This plate is the hip frame of a small walking robot; 3,000 are needed a year for indoor use. Measured from its centre, with x to the rear, two micro servos hang their shafts down at x = 0, y = ±34 mm. Their cases are 22.8 × 12.2 mm, centred 5.3 mm behind the shaft, with lugs resting on top of the plate and M2 screws 27.8 mm apart. Turning leg parts begin 8.3 mm below the lug seat. Four M3 posts on a 70 mm square carry the body above, and two battery cells must drop out downwards through the space x = −38.3 to 34, y = ±19.4 mm. One hip may carry the whole robot, 3.4 N, with the foot's push up to 38.7 mm ahead of the shaft.

The deck must hold two servos and four posts round a large opening, all in one plane, so I cut it by laser from 2.7 mm acrylic sheet. It is 90 × 90 mm with R20 corners, which leave 4.3 mm outside the post holes.

The cell opening is 80 × 44 mm. Each servo window is 23.3 × 12.7 mm, giving the case 0.25 mm a side. Between the two openings stays a web of 5.65 mm, and outside the servo a rim of 4.65 mm.

Those two strips are the weak section. With 3.4 N in the middle of the 70 mm between posts, the moment is 3.4 × 70 / 4 = 60 N mm, and the push at the toe adds half of 3.4 × 38.7, or 66 N mm. The strips' section modulus is 10.3 × 2.7² / 6 = 12.5 mm³, so the stress is about 10 MPa. That is low for acrylic and leaves room for knocks.

The model, in FreeCAD:

```python
"""Lower deck."""

import FreeCAD as App
import Part
from FreeCAD import Vector

T = 2.7
M3_HOLE = 3.2
M2_HOLE = 2.2
SERVO_L, SERVO_W = 22.8, 12.2
SERVO_MID = 5.3  # from the shaft to the middle of the case
SERVO_PITCH = 27.8
SERVO_WINDOW = (SERVO_L + 0.5, SERVO_W + 0.5)
HIP_Y = 34.0
POST_PITCH = 70.0
LOWER_L, LOWER_W, LOWER_R = 90.0, 90.0, 20.0
CELL_WINDOW = (80.0, 44.0, 3.0)  # length, width, corner; under the battery box, for changing the cells


def rounded_plate(length, width, radius):
    """Plate of thickness T centred on the origin, with rounded corners."""
    plate = Part.makeBox(length, width, T, Vector(-length / 2, -width / 2, 0))
    corners = [e for e in plate.Edges if e.BoundBox.ZLength > T / 2]
    return plate.makeFillet(radius, corners)


def servo_seat():
    """Window and lug holes for a servo whose shaft is at the origin, its case toward +x."""
    length, width = SERVO_WINDOW
    window = Part.makeBox(length, width, T, Vector(SERVO_MID - length / 2, -width / 2, 0))
    lugs = [
        Part.makeCylinder(M2_HOLE / 2, T, Vector(SERVO_MID + x, 0, 0))
        for x in (-SERVO_PITCH / 2, SERVO_PITCH / 2)
    ]
    return Part.makeCompound([window] + lugs)


deck = rounded_plate(LOWER_L, LOWER_W, LOWER_R)
deck = deck.cut(rounded_plate(*CELL_WINDOW))
for y in (-HIP_Y, HIP_Y):
    deck = deck.cut(servo_seat().translated(Vector(0, y, 0)))
for x in (-POST_PITCH / 2, POST_PITCH / 2):
    for y in (-POST_PITCH / 2, POST_PITCH / 2):
        deck = deck.cut(Part.makeCylinder(M3_HOLE / 2, T, Vector(x, y, 0)))

result = deck
Part.show(result)
```
